Design the steel flange that joins a reducer to the plate of a turning table. Heights are from the reducer's output face.

- Below: an insulating plate, 259.85 mm in diameter, top at 4 mm. Its 1.5 mm skirt runs on outward and must not be clamped.
- Reducer screws: twelve M12 on a 210 mm circle with 15 equal places. The places at 0°, 120° and 240° take 18.1 mm bushes, pressed in. Each screw has a 15.8 mm sleeve with a 39 mm collar; collar, washers and head stack 22 mm high.
- Above: the table plate, seat at 39 mm in a 370 mm recess, with six M16 screws on a 335 mm circle from 30° and two 12 mm dowels at 0° and 180°. The screws reach 31 mm down.
- A pipe flange of 124 mm, with cables, stands in the middle.
- Loads: 46 kN a reducer screw, 2,085 N m tilt, 6,000 N m torque.
- Yearly need: 40.

The table plate covers the reducer screws, so their heads must sink. Pockets 40 mm wide and 25 mm deep take the 22 mm stack with 3 mm to spare. Under them 10 mm of steel remains, and a 2 mm recess below locates the insulating plate and keeps the flange 0.5 mm off its skirt. Together that makes 37 mm.

Neighbouring pockets are 43.7 mm apart, which leaves walls of 3.7 mm. The clamping force goes straight down through the pocket floors, not through these walls.

The 37 mm also gives the M16 screws their full 31 mm of thread. Tilt adds about 2 × 2,085 / (6 × 0.1675) = 4.1 kN to the worst one. The 160 mm bore clears the pipe flange by 18 mm all round.

I use C45 for its stronger threads, flame cut oversize and then milled on both faces and round the rim, which enters the table plate's 370 mm recess with only 0.15 mm of play.

The model, in CadQuery:

```python
"""Output flange. z = 0 is its underside, 2 mm above the reducer's output face."""

import math
import cadquery as cq

FACE_Z = 800  # fixture face above the floor
BEAM_H = 100
STRIP_T = 10
PLATE_T = 25
PLATE_SEAT = 4
TABLE_PCD, TABLE_BOLTS, TABLE_DOWEL = 335, 6, 12
PEDESTAL_Z = 565
ADAPTER_T = 30
MILLED_FIT = 0.15
LEAD = 1  # lead-ins
CARRIER_FACE = 35
OUTPUT_PCD = 210
OUTPUT_BOLTS = 12
OUTPUT_PINS = 3
FLANGE_D, FLANGE_T, FLANGE_BORE, FLANGE_POCKET = 370, 37, 160, (40, 25)
INSULATOR_D = 260
INSULATOR_T = 4
SLEEVE_D = 16
PIN_D = 12
PIN_BUSH = (18, 38)


def polar(radius, angle):
    return (radius * math.cos(math.radians(angle)), radius * math.sin(math.radians(angle)))


def circle_of(diameter, count, start=0):
    return [polar(diameter / 2, start + 360 * k / count) for k in range(count)]


BEAM_Z = FACE_Z - STRIP_T - BEAM_H
PLATE_Z = BEAM_Z - PLATE_T
ADAPTER_Z = PEDESTAL_Z + ADAPTER_T
CARRIER_Z = ADAPTER_Z + CARRIER_FACE
FLANGE_Z = PLATE_Z + PLATE_SEAT - FLANGE_T
FLANGE_RECESS = CARRIER_Z + INSULATOR_T - FLANGE_Z
PIN_HOLES = circle_of(OUTPUT_PCD, OUTPUT_PINS)
OUTPUT_HOLES = [p for p in circle_of(OUTPUT_PCD, OUTPUT_BOLTS + OUTPUT_PINS) if min(math.dist(p, q) for q in PIN_HOLES) > PIN_D]
TABLE_HOLES, TABLE_DOWELS = circle_of(TABLE_PCD, TABLE_BOLTS, 30), circle_of(TABLE_PCD, 2)


recess = cq.Workplane("XY").circle(INSULATOR_D / 2).extrude(FLANGE_RECESS)

flange = (
    cq.Workplane("XY")
    .circle((FLANGE_D - MILLED_FIT) / 2)
    .circle(FLANGE_BORE / 2)
    .extrude(FLANGE_T)
    .cut(recess)
)
flange = flange.faces("<Z").edges(cq.selectors.RadiusNthSelector(0)).chamfer(LEAD / 2)
flange = flange.faces(">Z").edges(cq.selectors.RadiusNthSelector(-1)).chamfer(LEAD)
flange = (
    flange.faces(">Z")
    .workplane(origin=(0, 0, FLANGE_T))
    .pushPoints(OUTPUT_HOLES)
    .cboreHole(SLEEVE_D, FLANGE_POCKET[0], FLANGE_POCKET[1])
    .pushPoints(PIN_HOLES)
    .hole(PIN_BUSH[0])
    .pushPoints(TABLE_HOLES)
    .hole(16)
    .pushPoints(TABLE_DOWELS)
    .hole(TABLE_DOWEL)
)

result = flange
```
